Design the motor pinion for the base axis of a 166 kg robot.

- It drives a spur gear of 98 teeth, module 3, 20° pressure angle, at 180 mm centres.
- Measured from the motor's flange face along its shaft, that gear's teeth lie from 26 to 46 mm.
- The motor shaft is 32 mm in diameter, from a shoulder at 4 mm to its tip at 48 mm. It has a 10 mm key standing 3 mm proud, and an M8 thread in its end for a screw and a 36 mm washer.
- Torque is 26 N m continuous and 78 N m peak, in both directions, at up to 4,000 rpm.
- It runs in grease, in a round opening of 80 mm, and must come out through that opening with the motor.
- 500 a year.

Centres of 180 mm at module 3 need 120 teeth in all, so the pinion has 22. Its outside diameter is 72 mm, which leaves 4 mm all round in the 80 mm opening.

The teeth run from 19 to 49 mm and overlap the wheel's 20 mm face at both ends, so small errors in height cost no contact. A plain 54 mm hub reaches back to the shaft's shoulder. The front face stands 1 mm past the shaft's tip, so the end washer clamps the pinion and not the shaft.

At peak the tooth force is 78/0.033 = 2.4 kN. The flanks then bear about 190 × 2.5 × √(2,364/(66 × 20) × 1.22) = 700 MPa. Hardened and tempered 42CrMo4 lasts under about 760, so the margin is small but sufficient. The blank is heat-treated first, broached and ground in the bore, then hobbed on that bore, so no quench distorts the finished teeth.

The model, in build123d:

```python
"""J1 pinion."""

import math
from dataclasses import dataclass
from build123d import *

CUT = Mode.SUBTRACT
LEAD = 0.6


def up(z):
    return Pos(0, 0, z)


def polar(radius, angle):
    return radius * math.cos(math.radians(angle)), radius * math.sin(math.radians(angle))


HERE = Location()


@dataclass(frozen=True)
class Motor:
    """An AC servomotor with brake and encoder. z = 0 is the face of its flange, and the shaft looks along +z."""
    square: int
    flange: int
    pilot: float
    circle: int
    screw: int
    shaft: int
    shoulder: int
    tip: int
    key: int
    stator: int
    brake: int
    encoder: int
    torque: float
    kilowatts: float
    kilos: int


BIG = Motor(176, 18, 114.3, 200, 12, 32, 4, 48, 10, 130, 175, 215, 26, 5.5, 24)
KEY_RISE = 3
J1_MODULE = 3
J1_PINION = 22
BACKLASH = 0.12
J1_PINION_BLANK = [(BIG.shaft, 4, -LEAD), (54, 4, -1), (54, 19), (J1_MODULE * (J1_PINION + 2), 19), (J1_MODULE * (J1_PINION + 2), BIG.tip + 1), (BIG.shaft, BIG.tip + 1, -LEAD)]


def corners(points):
    """Each corner of an outline as (start, middle, end). A third number rounds it, or chamfers it if negative."""
    out = []
    for before, here, after in zip([points[-1], *points], points, [*points[1:], points[0]]):
        p, size = Vector(*here[:2]), here[2] if len(here) > 2 else 0
        a, b = (Vector(*before[:2]) - p).normalized(), (Vector(*after[:2]) - p).normalized()
        half = math.radians(a.get_angle(b)) / 2
        back = size / math.tan(half) if size > 0 else -size
        out.append((p + a * back, p + (a + b).normalized() * (size / math.sin(half) - size) if size > 0 else None, p + b * back))
    return out


def outline(points):
    if sum(p[0] * q[1] - p[1] * q[0] for p, q in zip(points, [*points[1:], points[0]])) < 0:
        points = points[::-1]
    turns, edges = corners(points), []
    for (start, middle, end), (following, _, _) in zip(turns, [*turns[1:], turns[0]]):
        if middle is not None:
            edges.append(Edge.make_three_point_arc(start, middle, end))
        elif (end - start).length > 1e-6:
            edges.append(Edge.make_line(start, end))
        if (following - end).length > 1e-6:
            edges.append(Edge.make_line(end, following))
    return Face(Wire(edges))


def oblong(u0, u1, v0, v1, corner=0, less=0):
    return outline([(u, v, max(corner - less, 0)) for u, v in ((u0 + less, v0 + less), (u1 - less, v0 + less), (u1 - less, v1 - less), (u0 + less, v1 - less))])


def tooth_half(module, teeth, radius, backlash):
    """Half the angle of a 20 degree involute tooth at a radius."""
    involute = lambda a: math.tan(a) - a
    base = module * teeth / 2 * math.cos(math.radians(20))
    return math.degrees((math.pi * module / 2 - backlash) / (module * teeth) + involute(math.radians(20)) - involute(math.acos(min(base / radius, 1))))


def tooth_gaps(module, teeth):
    pitch = module * teeth / 2
    root, base, top = pitch - 1.25 * module, pitch * math.cos(math.radians(20)), pitch + 1.1 * module
    start = max(root, base)
    flank = [(r, 180 / teeth - tooth_half(module, teeth, r, BACKLASH)) for r in (start, 0.6 * start + 0.4 * top, top)]
    left, right = ([Vector(*polar(r, side * a)) for r, a in [(root, flank[0][1]), *flank]] for side in (1, -1))
    edges = [Edge.make_three_point_arc(*right[1:]), Edge.make_line(right[3], left[3]), Edge.make_three_point_arc(*left[:0:-1]), Edge.make_line(left[0], right[0])]
    edges += [Edge.make_line(*side[:2]) for side in (left, right) if base > root]
    return [Rot(0, 0, (k + 0.5) * 360 / teeth) * Face(Wire(edges)) for k in range(teeth)]


def slab(sketch, low, high, at=HERE, mode=Mode.ADD, draft=0, edge=0):
    """Extrudes sketches between two heights over a work plane; `edge` rounds the far end."""
    solids = []
    for face in sketch if isinstance(sketch, list) else [sketch]:
        solid = extrude(face, high - low, dir=(0, 0, 1), taper=draft, mode=Mode.PRIVATE).solid()
        solids.append(at * up(low) * (solid.fillet(edge, solid.edges().group_by(Axis.Z)[-1]) if edge else solid))
    add(solids, mode=mode, clean=mode == Mode.ADD)


def revolved(profile):
    return revolve(Plane.XZ * outline([(p[0] / 2, *p[1:]) for p in profile]), Axis.Z, mode=Mode.PRIVATE).solid()


def turned(profile, at=HERE, mode=Mode.ADD):
    add(at * revolved(profile), mode=mode, clean=mode == Mode.ADD)


def drill(holes):
    tools = []
    for h in holes:
        mouth = [(h.tap, 0), (h.tap, -h.tap_depth), (h.d, -h.tap_depth)] if h.tap else [(h.d, 0)]
        tool = revolved([(0, 0), *mouth, (h.d, -h.depth), (0, -h.depth - (0 if h.flat else 0.3 * h.d))])
        tools += [h.at * Pos(*p) * tool for p in h.points]
    if tools:
        add(tools, mode=CUT, clean=False)


def keyway(wide, to, low, high):
    slab(oblong(0, to, -wide / 2, wide / 2), low, high, mode=CUT)


def motor_keyway(motor):
    return motor.key, motor.shaft / 2 + KEY_RISE + 0.3


blank = J1_PINION_BLANK
module = J1_MODULE
teeth = J1_PINION
key = motor_keyway(BIG)
holes = ()

low, high = min(p[1] for p in blank), max(p[1] for p in blank)
with BuildPart() as part:
    turned(blank)
    slab(tooth_gaps(module, teeth), low, high, mode=CUT)
    if key:
        keyway(*key, low, high)
    drill(holes)

result = part.part
```
